Design the fixed axle of a hub motor wheel for a small robot, 600 a year. Distances run outward from the tyre's middle. The carrier has a 15.03 mm bore from -57.5 to -27.5, and a clamp plate presses a pad 11 mm long, centred at -35.5, against the axle from one side. Two 15 mm bore bearings sit at -24 to -15 and 18 to 27; a wave washer 0.8 mm high, 20 mm outside, backs the outer one. The stator has an 18 mm bore from -2 to 10 and reacts up to 10 N m. An encoder with a 12 mm bore sits from 30 outward. A 6 mm cord enters at the inboard end in a boot for a 9 mm hole, 10 mm deep. Its three phase wires come out near -9 through a push-in bush for a 9 mm hole, and a 2.4 mm signal lead goes on to the encoder. The wheel carries 93 N, and can slide sideways with a grip of 0.9 at 70 mm radius.

The cord has to pass through the axle, so it is hollow, with an 8 mm bore. At the outer end of the clamped flat, wheel load and side slip bend it with 93 × 0.030 + 84 × 0.07 = 8.7 N m. The 15 mm tube has a section modulus of about 300 mm³, so the bending stress is about 29 MPa. The stator's 10 N m twists the same section, whose torsional modulus is about 600 mm³, with 17 MPa. Together they make √(29² + 3 × 17²) = 41 MPa, little for C45.

It is turned from bar in steps whose shoulders place the bearings and the stator. The inner bearing stops at -15, the stator at a 20 mm collar, and the wave washer on the collar's other side at 17.2. The stator's seat is 18.04 mm, a press fit. A 12 mm nose carries the encoder.

A 9 mm port at -9 lets the phase wires out beside the stator's hub. It is cut from one side only and leaves the opposite wall whole. The flat is 1 mm deep and 11.3 mm long, so its shoulders trap the pad. The seats are ground, and zinc keeps off rust.

The model, in CadQuery:

```python
"""Motor axle."""

import cadquery as cq

TRACK = 312
KINGPIN_Y = 108  # from the robot's middle to the carrier's pivots
BOSS_R = 9.5
HUB_FACE = 20.5  # from those pivots to the carrier's face next to the wheel
AXLE_D = 15
AXLE_FLAT = 6.5
CLAMP_L = 16
CLAMP_PAD = 11
BEARING_W = 9
INNER_BEARING_Z, OUTER_BEARING_Z = -24, 18
BEARING_SPRING_H = 0.8
STATOR_L = 20
STATOR_FIT = 0.04
STATOR_BORE, AXLE_COLLAR = 18, 20
STATOR_SEAT = STATOR_BORE + STATOR_FIT
AXLE_BORE, AXLE_PORT, AXLE_PORT_Z, AXLE_PORT_FLOOR, AXLE_MOUTH = 8, 9, -9, 1.5, 10  # cable way
ENCODER_SEAT = 12
AXLE_END = 36
KINGPIN_Z = KINGPIN_Y - TRACK / 2
SIDES = (-1, 1)

CLAMP_Z = KINGPIN_Z + HUB_FACE - CLAMP_L / 2
FLAT_Z = tuple(CLAMP_Z + way * (CLAMP_PAD / 2 + 0.15) for way in SIDES)
COLLAR_Z = OUTER_BEARING_Z - BEARING_SPRING_H


def axle_skin(start, driven):
    """The inner bearing and the outer one's wave washer stop on the shoulders of the middle; the driven axle also seats the stator and the encoder."""
    r, inner, outer = AXLE_D / 2, INNER_BEARING_Z + BEARING_W, OUTER_BEARING_Z + BEARING_W + 1
    shank = [(r - 0.5, start), (r, start + 0.5), (r, inner)]
    if not driven:
        return shank + [(AXLE_COLLAR / 2, inner), (AXLE_COLLAR / 2, COLLAR_Z), (r, COLLAR_Z), (r, outer - 0.5), (r - 0.5, outer)]
    seat, nose = STATOR_SEAT / 2, ENCODER_SEAT / 2
    return shank + [(seat - 0.5, inner), (seat, inner + 0.5), (seat, STATOR_L / 2), (AXLE_COLLAR / 2, STATOR_L / 2), (AXLE_COLLAR / 2, COLLAR_Z), (r, COLLAR_Z),
                    (r, outer - 0.5), (r - 0.5, outer), (nose, outer), (nose, AXLE_END - 0.5), (nose - 0.5, AXLE_END)]


MOTOR_AXLE = axle_skin(KINGPIN_Z - BOSS_R, True)


def axle_flat():
    return (
        cq.Workplane("XY", origin=(AXLE_FLAT, 0, FLAT_Z[0]))
        .box(AXLE_D, AXLE_D, FLAT_Z[1] - FLAT_Z[0], centered=(False, True, False))
    )


start = MOTOR_AXLE[0][1]
port = (
    cq.Workplane("YZ", origin=(AXLE_PORT_FLOOR, 0, AXLE_PORT_Z))
    .circle(AXLE_PORT / 2)
    .extrude(AXLE_COLLAR / 2)
)
axle = (
    cq.Workplane("XZ")
    .polyline([(AXLE_BORE / 2, start + AXLE_MOUTH + 0.2), (AXLE_PORT / 2, start + AXLE_MOUTH), (AXLE_PORT / 2, start), *MOTOR_AXLE, (AXLE_BORE / 2, AXLE_END)])
    .close()
    .revolve(360, (0, 0), (0, 1))
    .cut(axle_flat())
    .cut(port)
)

result = axle
```
